Under a robot arm's cover, a sheet bracket carries sockets and a cable conduit above the motors. It stands on a leg of its own at one side and needs a removable one at the other. Take the frame's top face as height 0 and the arm's centreline as y 0. The frame has two M4 threads at y 62, 24 mm apart along the arm. The bracket's flange has its outer face at y 53, with two M4 nuts at height 120, 22 mm apart and centred over those threads. The leg must also take an M4 earth stud, facing inward, and connect it to the bracket. A hand on the sockets, at height 140, may push sideways with 50 N, shared by both legs. It is dry inside; 600 robots a year have one each.

This is an L of 2 mm DC01, laser cut with one bend, which needs no tooling. It is 42 mm wide and 128 mm high, so it laps the flange beyond both screws. The foot turns outward to y 69, which puts its screws where a driver reaches them from above, past the bracket.

Half of the 50 N push bends the leg at its foot: 25 × 138 = 3,450 N mm on 28 mm³ gives 123 MPa, even if the top didn't hold it upright. That is acceptable for this sheet.

The bend's inner radius is 2 mm and ends at y 57, clear of the washers in the foot. The foot's holes are drilled after bending, so that the bend's scatter doesn't shift them. The earth stud is pressed into a 4 mm hole at height 87. Zinc plating, not paint, keeps the contact faces conducting.

CAD program (build123d, mm):

```python
"""Bracket leg. The frame's top face, height 0 in the brief, is at z = 399 here; y = 0 is the arm's centreline, and x runs along the arm."""

import math
from collections import namedtuple
from build123d import *

LEAD_IN = 0.5
Thread = namedtuple("Thread", "pitch clear head key sink")  # clearance hole, ISO 4762 head and key, counterbore
METRIC = {3: Thread(0.5, 3.4, 5.5, 2.5, 6.5), 4: Thread(0.7, 4.5, 7, 3, 8), 5: Thread(0.8, 5.5, 8.5, 4, 10), 6: Thread(1, 6.6, 10, 5, 11),
          8: Thread(1.25, 9, 13, 6, 15), 10: Thread(1.5, 11, 16, 8, 18), 32: Thread(1.5, 32.4, None, None, None)}
SEAM_Z = 396
LIP_H = 3
BRACKET_T, LEG_HALF, LEG_X, BRACKET_FEET, BRACKET_HALF = 2, 51, (-8, 34), [(1, 62), (25, 62)], 69
LAP_Z, LAP_SCREWS = (511, 527), [(2, 519), (24, 519)]  # the left leg is screwed to a flange of the top
LEG_EARTH = (13, 486)
DOWN = (0, 0, -1)
FORE = (1, 0, 0)
LEFT = (0, 1, 0)
RIGHT = (0, -1, 0)


def tan(angle):
    return math.tan(math.radians(angle))


def turned(profile, rounds=(), chamfers=()):
    """A solid of revolution about z from (radius, z) corners; rounds: (corner, radius) pairs; chamfers: corners that get a lead-in."""
    with BuildPart() as body:
        with BuildSketch(Plane.XZ) as half:
            Polygon(*profile, align=None)
            for corner, radius in rounds:
                fillet(half.vertices().sort_by_distance((*corner, 0))[0], radius)
            for corner in chamfers:
                chamfer(half.vertices().sort_by_distance((*corner, 0))[0], LEAD_IN)
        revolve(axis=Axis.Z)
    return body.part


def outline(points, rounds=()):
    """A face of Plane.XY from its corners; rounds: (corner, radius) pairs."""
    with BuildSketch() as flat:
        Polygon(*points, align=None)
        for corner, radius in rounds:
            fillet(flat.vertices().sort_by_distance((*corner, 0))[0], radius)
    return flat.sketch.face()


def bent(line, radii, t):
    """The section of a bent sheet: one face runs along the line, the other t to its left; radii are the bends' inner ones."""
    ways = [(Vector(b) - Vector(a)).normalized() for a, b in zip(line, line[1:])]
    lefts = [Vector(-way.Y, way.X) for way in ways]
    other = [tuple(Vector(p) + (a + b) * t / (1 + a.dot(b)))[:2] for p, a, b in zip(line, lefts[:1] + lefts, lefts + lefts[-1:])]
    rounds = []
    for k, r in enumerate(radii, 1):
        left_turn = ways[k - 1].cross(ways[k]).Z > 0
        rounds += [(line[k], r + t * left_turn), (other[k], r + t * (not left_turn))]
    return outline(line + other[::-1], rounds)


Holes = namedtuple("Holes", "at way d deep kind through sink fine", defaults=("drill", False, None, None))


def pitch_of(holes):
    return holes.fine or METRIC[holes.d].pitch


def passing(at, way, m, wall, sink=0):
    """Clearance holes for screws, counterbored so deep."""
    return Holes(at, way, METRIC[m].clear, wall, "drill", True, (METRIC[m].sink, sink) if sink else None)


def pilot_hole(holes):
    """Diameter and depth that are drilled before a tap or reamer."""
    if holes.kind == "tap":
        pitch = pitch_of(holes)
        return round(holes.d - pitch + 0.001, 1), holes.deep + 3 * pitch
    return (round(holes.d - 0.2, 1), holes.deep + 1) if holes.kind == "ream" else (holes.d, holes.deep)


def hole_room(holes):
    r, (core, deep) = holes.d / 2, pilot_hole(holes)
    mouth = [(r, 0)]
    if holes.sink:
        wide, sunk = holes.sink[0] / 2, holes.sink[1]
        mouth = [(wide, 0), (wide, -sunk), (r, -sunk)] if sunk else [(wide, 0), (r, r - wide)]
    floor = [(0, -holes.deep)]
    if not holes.through:  # the drill's point
        floor = [(core / 2, -holes.deep), (core / 2, -deep)] * (deep > holes.deep) + [(0, -deep - core / 2 * tan(20))]
    return turned([(0, 0), *mouth, (r, -holes.deep), *floor])


def mouths(holes, lift=0):
    """A place on each hole, z out of it, where a screw's head bears."""
    way = Vector(holes.way)
    return [Location(Plane(Vector(at) + way * ((holes.sink and holes.sink[1] or 0) - lift), z_dir=-way)) for at in holes.at]


def drill(*groups):
    """Cuts groups of holes into the part that is being built."""
    for holes in groups:
        room = hole_room(holes)
        add([room.moved(place) for place in mouths(holes._replace(sink=None))], mode=Mode.SUBTRACT)


LIP_Z = SEAM_Z + LIP_H
LEFT_LEG_Y = LEG_HALF + BRACKET_T
LEFT_FOOT, RIGHT_FOOT = [passing([(x, side * y, LIP_Z + BRACKET_T) for x, y in BRACKET_FEET], DOWN, 4, BRACKET_T) for side in (1, -1)]
LAP_BOLTS = passing([(x, LEFT_LEG_Y + BRACKET_T, z) for x, z in LAP_SCREWS], RIGHT, 4, BRACKET_T)
LEG_STUD = Holes([(LEG_EARTH[0], LEFT_LEG_Y, LEG_EARTH[1])], LEFT, 4, BRACKET_T, "drill", True)


def foot_section(y, top):
    """A left leg from this height down, with its foot, seen along x."""
    return Plane.YZ.offset(LEG_X[0]) * bent([(y, top), (y, LIP_Z), (BRACKET_HALF, LIP_Z)], [BRACKET_T], BRACKET_T)


with BuildPart() as leg:
    extrude(foot_section(LEFT_LEG_Y, LAP_Z[1]), LEG_X[1] - LEG_X[0], dir=FORE)
    drill(LEFT_FOOT, LAP_BOLTS, LEG_STUD)

result = leg.part
```
